- The owner turns it by hand to set a mower's cutting height, about 13 turns from end to end.
- Datum: the lid's surface round the screw, z up.
- Screw: 12 mm across with two flats 9 mm apart, from z = 4.2 to its end at z = 16.5. The end is tapped M4.
- A collar on the lid, 18.5 mm across, rises to z = 4.4 round the screw. An O-ring seals the screw in its bore.
- The screw hangs from the knob, which runs on the collar and so carries the cutter's weight, about 15 N.
- The outer cover has an opening of 74 mm round the knob, at z = 5.5 to 8.5. It can shift 10 mm any way.
- A seal 12 mm across stands on the lid, 35 mm from the axis.
- Torque: up to 1 N m.
- Rain, dust and clippings; wet hands.
- 12,000 a year.

When the cover shifts fully, its opening leaves a radius of 27 mm. I make the knob 46 mm across its grips, which keeps 4 mm free and clears the seal on the lid as well. Twelve tapered ribs give wet fingers a hold.

The knob is a cup with a wall of about 2.2 mm, open below, so it cools evenly and comes off a plain core. Its skirt reaches to 1.5 mm above the lid and hangs over the collar, so rain on its sides runs off outside the screw.

A middle boss takes the flats over 12 mm. Its draft widens the socket from 9.08 mm at the screw's end to 9.37 mm at the mouth, so the flats bear near the screw's end first, and their edges may bed in there. At ASA's yield, about 40 MPa, 2 mm of their length already carries 1.26 N m, so the socket holds the 1 N m. ASA also stands the sun. The boss has a 3 mm floor that rests on the screw's end. An M4 screw clamps it there, with its head sunk in the top. Rain that gathers over the head can seep down the flats; the O-ring keeps it out of the lid. The boss ends 0.1 mm above the collar and runs on it under the cutter's weight, with about 0.2 MPa.

The part in CadQuery (millimetres):

```python
"""Knob. Here z is measured from the ground: the lid's surface round the screw lies at z = 211.5."""

import math
import cadquery as cq

DRAFT = math.tan(math.radians(0.7))  # bosses, ribs and pockets
JOURNAL_D = 12
KNOB_FLATS = 9
LEAD_TOP_Z = 228
KNOB_D = 46
KNOB_Z = 216
KNOB_H = 22


def cone(z0, d0, z1, d1):
    return cq.Workplane(obj=cq.Solid.makeCone(d0 / 2, d1 / 2, z1 - z0, cq.Vector(0, 0, z0)))


def boss(d, tip, root):
    """d across at its tip, and wider by the draft toward its root."""
    return cone(tip, d, root, d + 2 * DRAFT * (root - tip))


def pilot(d, mouth, end):
    """A drafted hole, d across at its mouth and narrower toward its end."""
    return cone(mouth, d, end, d - 2 * DRAFT * (end - mouth))


top, skirt_z, r = KNOB_Z + KNOB_H, KNOB_Z - 3, KNOB_D / 2 - 2

knob = cone(skirt_z, 2 * r, top, 2 * r - 1.6).faces(">Z").edges().fillet(2)

grip = cone(skirt_z, 4, top - 3, 2.6).val()
grips = cq.Workplane("XY").polarArray(r, 0, 360, 12).eachpoint(lambda loc: grip.moved(loc))
knob = knob.union(grips)  # grip ribs

knob = knob.cut(cone(skirt_z, 2 * r - 4.4, top - 2.5, 2 * r - 5.8))
knob = knob.union(boss(JOURNAL_D + 4.4, KNOB_Z, top - 2.5))

# the journal's socket, with two drafted flats
depth = LEAD_TOP_Z - KNOB_Z
flats, g = KNOB_FLATS + 0.08, DRAFT * depth
socket = (
    cq.Workplane("XY", origin=(0, 0, KNOB_Z))
    .rect(flats + 2 * g, 20 + 2 * g)
    .workplane(offset=depth)
    .rect(flats, 20)
    .loft(ruled=True)
    .intersect(pilot(JOURNAL_D + 0.4, KNOB_Z, LEAD_TOP_Z))
)
screw_hole = cq.Workplane("XY", origin=(0, 0, LEAD_TOP_Z)).circle(4.5 / 2).extrude(top - LEAD_TOP_Z)

knob = knob.cut(socket).cut(screw_hole).cut(boss(11, LEAD_TOP_Z + 3, top))

result = knob
```
